Sliding window pane for a wet bench; four equal ones close the window.

- They run in two planes 11 mm apart and together cover 1,610 mm. Stacked in two pairs, they must leave at least 650 mm open.
- Heights from the lower groove's floor: that groove is 5 mm deep; the upper groove's mouth is at 620 mm and its roof at 648 mm. Both are 6.6 mm wide. The pane must lift out of the lower one.
- A magnet of 8 x 3 mm sits at 635 mm, on the pane's middle.
- The panes pass each other, moved by hand. Each has a catch of 10 x 40 x 4 mm cemented on near its foot, in the gap between the planes; a pair is shut when its catches meet.
- Room air enters through them in the upper third, at least 3,500 mm² each.
- Splashes of dilute acid; the operator must see the work.
- 80 a year.

Four panes of 440 mm cover 1,610 mm with 50 mm overlaps, and two stacks leave 1,610 - 880 = 730 mm open. The height is 641 mm: 21 mm stays in the upper groove, and the 7 mm above lets the pane rise clear of the lower one by 2 mm.

Clear PVC is transparent and stands dilute acid. At 6 mm thick, a pane has 0.6 mm of play in its grooves, and panes in neighbouring planes pass with 5 mm between them, or 1 mm at the catches. A handle would use up that gap, so the finger pulls are sunk 2.5 mm, one at each side for either direction.

Four upright slots, 85 x 12 mm, let in 3,960 mm² of air. They keep to the middle 252 mm, so the overlaps don't cover them when the window is shut. The magnet's pocket is 3 mm deep and leaves it flush.

All is routed from sheet; the edges get a finish pass because they slide.

CAD program (FreeCAD, mm):

```python
"""Pane. Four air slots at the top, and a sunk finger pull at each side."""

import FreeCAD as App
import Part
from FreeCAD import Vector

SHEET = 10
DECK_Z = 900
PANE_W, PANE_T, PANE_H = 440, 6, 641
PANE_VENT_PITCH, PANE_VENT_Z, PANE_PULL_X, PANE_PULL_Z, PULL_DEPTH = 80, 1410, 160, 1220, 2.5
LOW_GROOVE = 5
PANE_Z = DECK_Z + SHEET - LOW_GROOVE
MAGNET_D, MAGNET_T, MAGNET_Z = 8, 3, PANE_H - 6


def row(count, pitch):
    return [(k - (count - 1) / 2) * pitch for k in range(count)]


def slots(length, width, points, z, height):
    """Slots with round ends, long along y, as solids from z upwards."""
    r = width / 2
    h = length / 2 - r
    solids = []
    for x, y in points:
        edges = [
            Part.LineSegment(Vector(x + r, y - h, z), Vector(x + r, y + h, z)).toShape(),
            Part.Arc(Vector(x + r, y + h, z), Vector(x, y + h + r, z), Vector(x - r, y + h, z)).toShape(),
            Part.LineSegment(Vector(x - r, y + h, z), Vector(x - r, y - h, z)).toShape(),
            Part.Arc(Vector(x - r, y - h, z), Vector(x, y - h - r, z), Vector(x + r, y - h, z)).toShape(),
        ]
        solids.append(Part.Face(Part.Wire(edges)).extrude(Vector(0, 0, height)))
    return solids


pane = Part.makeBox(PANE_W, PANE_H, PANE_T, Vector(-PANE_W / 2, 0, 0))
pane = pane.makeFillet(2, [e for e in pane.Edges if e.BoundBox.ZLength > PANE_T / 2])

vents = slots(85, 12, [(u, PANE_VENT_Z - PANE_Z) for u in row(4, PANE_VENT_PITCH)], -1, PANE_T + 2)
pulls = slots(85, 22, [(side * PANE_PULL_X, PANE_PULL_Z - PANE_Z) for side in (-1, 1)],
              PANE_T - PULL_DEPTH, PULL_DEPTH + 1)
magnet = Part.makeCylinder((MAGNET_D + 0.1) / 2, MAGNET_T + 1, Vector(0, MAGNET_Z, PANE_T - MAGNET_T))

result = pane.cut(vents + pulls + [magnet])
Part.show(result)
```
